- Top of an outer-rotor drone motor: joins magnets, shaft and propeller.
- Datum: the motor's mounting face, on the rotor's axis; z up.
- A steel magnet ring, 118 mm outside and 112 mm inside, has its top at z = 48. The magnets in it leave 105 mm free, and end at z = 40.
- A 15 mm shaft passes through the middle, its neck 0.03 mm oversize and its 19 mm head resting on top at z = 60. The upper bearing's inner ring ends at z = 42.
- The propeller hub sits at z = 60, on four M4 screws at x = ±17, y = ±9.
- Standing still inside: windings up to z = 44, from 38 to 49 mm radius, and a bearing housing of 20 mm radius up to z = 45, whose mouth above the bearing is 14 mm in radius.
- 3,200 rpm, 285 N of lift, 16 N m peak.
- The windings need cooling air; spray gets in.
- 8,000 a year.

Air has to leave above the windings, so the bell meets the magnet ring through twenty posts with windows 6 mm high between them. Their feet reach 5 mm into the ring, where they are glued. At peak torque each post carries 16 N m / 0.054 m / 20 = 15 N, very little for a section 5 × 8 mm.

Open windows and a dished web suit die casting in A380, at a volume that pays for the die. The web is about 3 mm thick, since it carries only torque and the ring; the lift passes from the propeller's screws to the shaft's head through the thicker middle. There a long hub gives the shaft over 16 mm of press fit and stands on the bearing's inner ring.

The bore, both seats and the posts' feet are turned, because the magnets must run true round the windings. The M4 holes go right through bosses that end at z = 49, 4 mm above the bearing housing.

The part in build123d (millimetres):

```python
"""Motor bell. The posts between its cooling windows stand in the magnet ring."""

from collections import namedtuple
from math import radians, tan
from build123d import *

DRAFT = 1
MOTOR_D = 118
VENT_Z = 48
VENT_H = 6
VENTS = 20
BELL_TOP = 60
RING_BORE = 112
SHAFT_D = 15
BEARING_W = 9
BEARING_Z = (6, 33)
HUB_TOP = 45
HUB_SCREW = (17, 9)
Drilled = namedtuple("Drilled", "at along d depth tap tap_depth ream pitch", defaults=(0, 0, 0, 0))
DOWN = (0, 0, -1)


def lean(depth, angle=DRAFT):
    return abs(depth) * tan(radians(angle))


def four(x, y):
    return [(x, y), (-x, y), (-x, -y), (x, -y)]


def rectangle(w, h, x=0, y=0):
    return [(x + u, y + v) for u, v in four(w / 2, h / 2)]


def prism(outline, start, end, draft=0, r=0, on=Plane.XY, inset=0, end_r=0):
    """The outline, its corners rounded by r, from start to end along the plane's normal; it narrows by the draft, and end_r rounds its end."""
    clockwise = sum((b[0] - a[0]) * (b[1] + a[1]) for a, b in zip(outline, [*outline[1:], outline[0]])) > 0
    with BuildPart() as part:
        with BuildSketch() as sketch:
            Polygon(*(outline[::-1] if clockwise else outline), align=None)
            if inset:
                offset(amount=-inset, kind=Kind.INTERSECTION)
            if r:
                fillet(sketch.vertices(), r)
        extrude(amount=abs(end - start), taper=draft)
        if end_r:
            fillet(part.faces().sort_by(Axis.Z)[-1].edges(), end_r)
        if end < start:
            mirror(about=Plane.XY, mode=Mode.REPLACE)
    return part.part.transform_shape(on.offset(start).reverse_transform)


def turning(profile, on=Plane.XY):
    """The profile of (radius, height), revolved about the plane's normal."""
    with BuildPart() as part:
        with BuildSketch(Plane.XZ):
            Polygon(*profile, align=None)
        revolve(axis=Axis.Z)
    return part.part.transform_shape(on.reverse_transform)


def cone(d, start, end, draft=0, at=(0, 0), on=Plane.XY):
    r = d / 2 - lean(end - start, draft)
    return turning([(0, start), (d / 2, start), (r, end), (0, end)], Plane(on.from_local_coords(at), on.x_dir, on.z_dir))


def boss(d, start, end, draft=0, at=((0, 0),), on=Plane.XY):
    add([cone(d, start, end, draft, spot, on) for spot in at])


def bore(d, start, end, draft=0, at=((0, 0),), on=Plane.XY):
    add([cone(d, start, end, draft, spot, on) for spot in at], mode=Mode.SUBTRACT)


def drill(holes):
    """Drilled holes, with the drill's point and their thread or reamed size."""
    for hole in holes:
        r, wide = (hole.ream or hole.d) / 2, hole.tap / 2
        mouth = [(wide, -1), (wide, hole.tap_depth), (r, hole.tap_depth)] if 0 < hole.tap_depth < hole.depth else [(wide or r, -1)]
        foot = wide if hole.tap_depth >= hole.depth else r
        add(turning([(0, -1), *mouth, (foot, hole.depth), (0, hole.depth + 0.3 * hole.d)], Plane(hole.at, z_dir=hole.along)), mode=Mode.SUBTRACT)


BELL_SEAT = BEARING_Z[1] + BEARING_W
BELL_FOOT = VENT_Z - 5
BELL_HOLES = [Drilled((x, y, BELL_TOP), DOWN, 3.3, 14, 4, 14) for x, y in four(*HUB_SCREW)]


def motor_bell_casting():
    r, rim = MOTOR_D / 2, VENT_Z + VENT_H
    with BuildPart() as part:
        with BuildSketch(Plane.XZ):
            Polygon((SHAFT_D / 2 - 0.4, BELL_TOP + 0.4), (23, BELL_TOP + 0.4), (25, BELL_TOP - 1.5), (r - 2, rim + 2.5), (r, rim + 1), (r + 0.05, rim), (r - 9, rim),
                    (23, BELL_TOP - 4.5), (12.5, BELL_TOP - 4.5), (12.2, BELL_SEAT + 4), (10.2, BELL_SEAT + 2), (10, BELL_SEAT - 0.4), (SHAFT_D / 2 - 0.7, BELL_SEAT - 0.4), align=None)
        revolve(axis=Axis.Z)
        post = prism(rectangle(8, 5, r - 4.1), rim, VENT_Z - 0.3, DRAFT) + prism(rectangle(5.4, 4.6, r - 5.2), VENT_Z - 0.3, BELL_FOOT, DRAFT)
        with PolarLocations(0, VENTS):
            add(post)
        boss(9, BELL_TOP - 3, HUB_TOP + 4, 2, four(*HUB_SCREW))
        bore(2.9, BELL_TOP + 1, HUB_TOP + 3, 0.6, four(*HUB_SCREW))
    return part.part


r, foot = SHAFT_D / 2, RING_BORE / 2 - 0.03
with BuildPart() as part:
    add(motor_bell_casting())
    add(turning([(0, BELL_TOP + 1), (26, BELL_TOP + 1), (26, BELL_TOP), (r + 0.5, BELL_TOP), (r, BELL_TOP - 0.5), (r, BELL_SEAT), (12, BELL_SEAT), (12, 40), (0, 40)]), mode=Mode.SUBTRACT)
    add(turning([(foot - 1.5, BELL_FOOT - 1), (62, BELL_FOOT - 1), (62, VENT_Z), (foot, VENT_Z), (foot, BELL_FOOT + 0.5)]), mode=Mode.SUBTRACT)
    drill(BELL_HOLES)

result = part.part
```
